Design the shaft that carries a 68 mm drive wheel and turns it from a gearbox; 200,000 a year. Take z outboard from the gearbox's motor face.

- Inner bronze bush: 4 mm bore, z 7.5 to 11.5; free space behind it to z 2.
- Gear, filled nylon: hub z 11.8 to 16.7, its last 0.8 mm recessed to 8 mm diameter. It goes on from the inboard end.
- Outer bronze bush: 6 mm bore, z 17 to 23.
- Wheel, ABS: hub z 24.5 to 31.6, mid-plane at 27.5. It goes on from outboard and must come off with a screwdriver.

You may shape the bores of gear and wheel. Peak torque is 0.5 N m at up to 80 rpm. The worst radial load is 26 N at the wheel's mid-plane. A pull on the wheel must not draw the shaft out. Indoor dust and wet-mopped floors.

Torque enters at the gear and leaves at the wheel, so only the part between needs full size. It is 5.97 mm thick; at the flats over the thread, 16 x 500 x 4.5 / (π x (4.5⁴ − 3⁴)) = 35 MPa in torsion. The inboard neck carries no torque and is 3.97 mm.

Gear and wheel each sit on two flats, 4.5 mm across, which keep both from turning. A collar of 7.6 x 0.9 mm lies in the gear's recess, 0.2 mm behind the outer bush. It stops the shaft from being pulled out.

The outboard end has an M3 thread, 7.5 mm deep, and finishes flush with the wheel's hub at z 31.6. A washer-head screw then tightens on steel and doesn't crush the plastic.

Stainless 303 cuts freely and doesn't rust on damp floors. The shaft is turned from bar and its flats are milled. Ends and shoulder have 0.3 mm chamfers.

The model, in CadQuery:

```python
"""Axle."""

import cadquery as cq

SIDES = (1, -1)  # right, left
AXLE_Z, AXLE_D, AXLE_NECK, AXLE_FLAT, AXLE_THREAD = (7, 11.6, 15.9, 24.5, 31.6), 5.97, 3.97, 2.25, 7.5
AXLE_COLLAR = (7.6, 0.9)


start, shoulder, gear_end, wheel_start, end = AXLE_Z
neck, r, c, collar, journal = AXLE_NECK / 2, AXLE_D / 2, 0.3, AXLE_COLLAR[0] / 2, gear_end + AXLE_COLLAR[1]


def flats(z0, z1):
    return (
        cq.Workplane("XY", origin=(0, 0, z0))
        .pushPoints([(side * (AXLE_FLAT + AXLE_D) / 2, 0) for side in SIDES])
        .rect(AXLE_D - AXLE_FLAT, 2 * AXLE_D)
        .extrude(z1 - z0)
    )


axle = (
    cq.Workplane("XZ")
    .polyline([
        (0, start), (neck - c, start), (neck, start + c), (neck, shoulder),
        (r - c, shoulder), (r, shoulder + c), (r, gear_end),
        (collar, gear_end), (collar, journal), (r, journal),
        (r, end - c), (r - c, end), (0, end),
    ])
    .close()
    .revolve(360, (0, 0, 0), (0, 1, 0))
    .cut(flats(start, gear_end))
    .cut(flats(wheel_start, end))
)
axle = axle.faces(">Z").workplane(origin=(0, 0, end)).hole(3, AXLE_THREAD)  # M3
axle = axle.faces(">Z").workplane(origin=(0, 0, end)).hole(2.5, AXLE_THREAD + 2)

result = axle
```
